Inside the elbow pocket of a robot's link arm, a 34 mm cable hose comes along the link and turns outward beside the elbow axis. It must be tied to something there, so that it does not rub or wander as the elbow turns.

Datum is the elbow axis on the pocket's flat floor, with x pointing along the link toward its end. The hose arrives with its middle 30 mm above the floor. The outgoing hose stands upright about x −45, y 0. Two M5 threads, 10 mm deep, are at x −8, y ±18.

The floor is crowded. Twelve screws with 24 mm washers sit on a 120 mm circle, the first at 15° from x, and a grease plug has its 16 mm seat at x 34. All must stay reachable. The hose may pull with 100 N. Quantity: ten a year.

What is missing is a post beside the hose, tall enough to tie to, on a foot that fits between screws and plug. A printed PA12 block does this in one piece, needs no tool and is kind to the hose.

The foot runs from x −30 to 18 and y −34 to 34. That leaves 8 mm to the plug's seat and about 5 mm or more to the nearest washers. The block is 52 mm high and tapers toward the top, where the pull has less lever.

On the hose's side an upright groove of 19 mm radius is cut 4 mm deep. It fits the 17 mm radius of the hose loosely and stops it from sliding sideways once the tie is drawn.

A tie laid round the outside of the block would have nothing to hold it. It must pass over the arriving hose, whose top is 30 + 17 = 47 mm up, and the block narrows upward by 12 mm in length and 8 mm in width, so it could slip off the top. The block therefore has a slot for the tie, straight through from side to side, from x −21 to −18 and from 40 to 46 mm above the floor. That leaves 5 mm of plastic to the groove and 5 mm to the screws' holes, and the tie can rise from the slot over the hose but cannot come off the block.

The two M5 screws sit at the bottom of 10 mm holes, on 8 mm of solid plastic. An M5x16 then has 8 mm of thread, and short screws hold better than ones through the full height.

The model, in CadQuery:

```python
"""Harness guide. In the elbow pocket; the harness is tied into its groove."""

import cadquery as cq

CLEAR = {3: 3.4, 4: 4.5, 5: 5.5, 6: 6.6, 8: 9, 10: 11, 12: 13.5, 16: 17.5, 20: 22}
GUIDE_H, GUIDE_SCREWS = 52, [(-8, -18), (-8, 18)]


def oblong(x0, x1, y0, y1, r, z=0):
    sketch = cq.Sketch().rect(x1 - x0, y1 - y0).vertices().fillet(r)
    return sketch.moved(cq.Location(((x0 + x1) / 2, (y0 + y1) / 2, z)))


guide = (
    cq.Workplane("XY")
    .placeSketch(oblong(-30, 18, -34, 34, 6), oblong(-30, 6, -30, 30, 6, GUIDE_H))
    .loft(ruled=True)
)
guide = guide.cut(cq.Workplane("XY").center(-45, 0).circle(38 / 2).extrude(GUIDE_H))
guide = (
    guide.union(cq.Workplane("XY"))
    if False
    else guide
)
guide = (
    cq.Workplane("XY", origin=(0, 0, GUIDE_H))
    .add(guide.val())
    .workplane(origin=(0, 0, GUIDE_H))
    if False
    else guide
)
screws = cq.Workplane("XY").pushPoints(GUIDE_SCREWS).circle(CLEAR[5] / 2).extrude(GUIDE_H)
heads = cq.Workplane("XY", origin=(0, 0, 8)).pushPoints(GUIDE_SCREWS).circle(10 / 2).extrude(GUIDE_H - 8)
guide = guide.cut(screws).cut(heads)
guide = guide.cut(
    cq.Workplane("XY", origin=(-19.5, 0, 40)).rect(3, 68).extrude(6)
)  # the tie's slot, from side to side

result = guide
```
